In a servo's crowded gearbox this compound gear turns in two bronze bushes, bore 1.2 mm and length 1.5 mm, one at 0.55 to 2.05 mm and one from 5.68 mm above the gear's lower face; the lower bush sits in a fixed 4 mm post that rises from below to 1.95 mm. On one parallel axis 5.5 mm away stand a 16-tooth driving pinion, module 0.15, shift 0.45, up to 0.8 mm; above it a 3.9 mm pinion that only has to be cleared, up to 4.05 mm; then a 45-tooth driven wheel, module 0.2, shift 0.033, up to 5.6 mm, all with 20° pressure angle. The reductions are 3.69:1 in and 5:1 out, stall torque is 91 mN·m, speed about 1,400 rpm, the smallest module we can hob is 0.3, and a year's need is 10,000.

The post stands where a gear's hub would be, so I shape the gear as a hat over it. The hollow is 4.6 mm across, which leaves 0.3 mm all round, and the 6 mm crown clears the neighbouring pinion by about 0.55 mm. The brim is the 59-tooth wheel, 0.7 mm thick.

A reduction of 5:1 into 45 teeth asks for 9 teeth on top, with a root circle of just 1.5 mm. A bore for a pin would leave almost no wall. The gear is solid instead, with a 1.185 mm journal at each end, the lower one inside the hat. It floats between the ends of the bushes.

It is moulded in one piece from 16MnCr5 powder, since these modules are too fine for our hob, and case hardened 0.04 mm deep. The upper journal is ground. No grinding wheel reaches into the hat, so the lower journal stays as moulded.

The part in build123d (millimetres):

```python
"""Second gear."""

import math
from build123d import *

UPPER_SEAM_Z = 18.5
PRESSURE_ANGLE = 20
THINNING = (0.1, 0.1, 0.06, 0.025)  # of the module, off each tooth; with the play of pin, journals and bearings, 0.8 degree of backlash at the output
MODULE = (0.15, 0.15, 0.2, 0.3)
PINION_TEETH = (10, 16, 9, 10)
WHEEL_TEETH = (53, 59, 45, 31)
PINION_SHIFT = (0.45, 0.45, 0.5, 0.6)
WHEEL_SHIFT = (-0.918, -1.207, 0.033, 0.141)  # what the centres leave for the wheel
PINION_ADDENDUM = (0.85, 0.9, 0.9, 0.88)  # topped to keep a land
WHEEL_ADDENDUM = (0.9, 0.9, 1, 0.92)  # topped to keep the tip clearance
PINION_FILLET, WHEEL_FILLET = 0.38, (0.7, 0.7, 0.5, 0.5)  # root radii, of the module; the first two wheels' slim teeth take the largest
BUSH = (1.2, 2, 1.5)  # bore, outside, length; the second gear's pinion is too small for a bore, and has a journal at each end
GEAR_PLAY = 0.015
LAND_H = 0.1
FIRST_Z = UPPER_SEAM_Z
FIRST_H = 1.45
THIRD_Z = FIRST_Z + FIRST_H
THIRD_H = 4.8
TRAIN_TOP_Z = THIRD_Z + THIRD_H
SECOND_Z, SECOND_WHEEL_H = 19.15, 0.7
SECOND_H = TRAIN_TOP_Z - SECOND_Z
HAT_D, HAT_BORE_D, HAT_WEB_T = 6, 4.6, 0.9  # the second wheel is a hat over the lower bush's post
STUB_D, STUB_L, STUB_CHAMFER = BUSH[0] - GEAR_PLAY, 1.4, 0.15
BEARING_EDGE = 0.1
POST_Z = 21.1
HAT_DEPTH = POST_Z + LAND_H - SECOND_Z


def polar(radius, angle):
    return radius * math.cos(angle), radius * math.sin(angle)


def tip_radius(module, teeth, shift, addendum):
    return module * (teeth / 2 + addendum + shift)


def gear_outline(module, teeth, shift, addendum, root_fillet, thinning, on_left):
    """Involute spur teeth with filleted roots. The left gear of a mesh has a gap toward +X, the right one a tooth toward -X."""
    alpha, step = math.radians(PRESSURE_ANGLE), 2 * math.pi / teeth
    base, root = module * teeth / 2 * math.cos(alpha), module * (teeth / 2 - 1.25 + shift)
    tip, radius = tip_radius(module, teeth, shift, addendum), root_fillet * module
    involute = lambda angle: math.tan(angle) - angle
    half = lambda r: (math.pi / 2 + 2 * shift * math.tan(alpha) - thinning) / teeth + involute(alpha) - involute(math.acos(min(base / r, 1)))
    # The fillet leaves the root circle at the heel and meets the flank at the waist; below the base circle the flank is radial
    centre = root + radius
    waist, heel = math.sqrt(centre**2 - radius**2), half(base) + math.asin(radius / centre)
    if waist > base:
        waist, heel = math.hypot(base, math.sqrt(centre**2 - base**2) - radius), half(centre) + radius / base
    foot, mid = max(base, waist), step / 2 if on_left else math.pi
    with BuildLine() as tooth:
        for side in (-1, 1):
            Spline(*[polar(r, mid + side * half(r)) for r in (foot + (tip - foot) * share for share in (0, 0.15, 0.5, 1))])
            if waist < foot:
                Line(polar(waist, mid + side * half(foot)), polar(foot, mid + side * half(foot)))
            RadiusArc(polar(waist, mid + side * half(foot)), polar(root, mid + side * heel), side * radius)
        ThreePointArc(polar(tip, mid - half(tip)), polar(tip, mid), polar(tip, mid + half(tip)))
        ThreePointArc(polar(root, mid + heel), polar(root, mid + step / 2), polar(root, mid + step - heel))
    with BuildSketch() as outline:
        make_face([edge.rotate(Axis.Z, k * 360 / teeth) for k in range(teeth) for edge in tooth.edges()])
    return outline.sketch


def pinion_outline(stage):
    return gear_outline(MODULE[stage], PINION_TEETH[stage], PINION_SHIFT[stage], PINION_ADDENDUM[stage], PINION_FILLET, THINNING[stage], stage != 1)


def wheel_outline(stage):
    return gear_outline(MODULE[stage], WHEEL_TEETH[stage], WHEEL_SHIFT[stage], WHEEL_ADDENDUM[stage], WHEEL_FILLET[stage], THINNING[stage], stage == 1)


def circles(part, z, diameter):
    """The round edges of that diameter at height z."""
    return part.edges().filter_by(GeomType.CIRCLE).filter_by(lambda e: abs(e.radius - diameter / 2) < 1e-3 and abs(e.arc_center.Z - z) < 1e-3)


ON_BASE = (Align.CENTER, Align.CENTER, Align.MIN)

stub_ends = (HAT_DEPTH - STUB_L, SECOND_H + STUB_L)
with BuildPart() as gear:
    extrude(wheel_outline(1), SECOND_WHEEL_H)
    Cylinder(HAT_D / 2, HAT_DEPTH + HAT_WEB_T, align=ON_BASE)
    extrude(pinion_outline(2), SECOND_H)
    Cylinder(HAT_BORE_D / 2, HAT_DEPTH, align=ON_BASE, mode=Mode.SUBTRACT)
    fillet(circles(gear, HAT_DEPTH + HAT_WEB_T, HAT_D), HAT_WEB_T / 2)
    with Locations((0, 0, stub_ends[0])):
        Cylinder(STUB_D / 2, stub_ends[1] - stub_ends[0], align=ON_BASE)
    chamfer([edge for z in stub_ends for edge in circles(gear, z, STUB_D)], STUB_CHAMFER)
    fillet(circles(gear, HAT_DEPTH, STUB_D) + circles(gear, SECOND_H, STUB_D), BEARING_EDGE)

result = gear.part
```
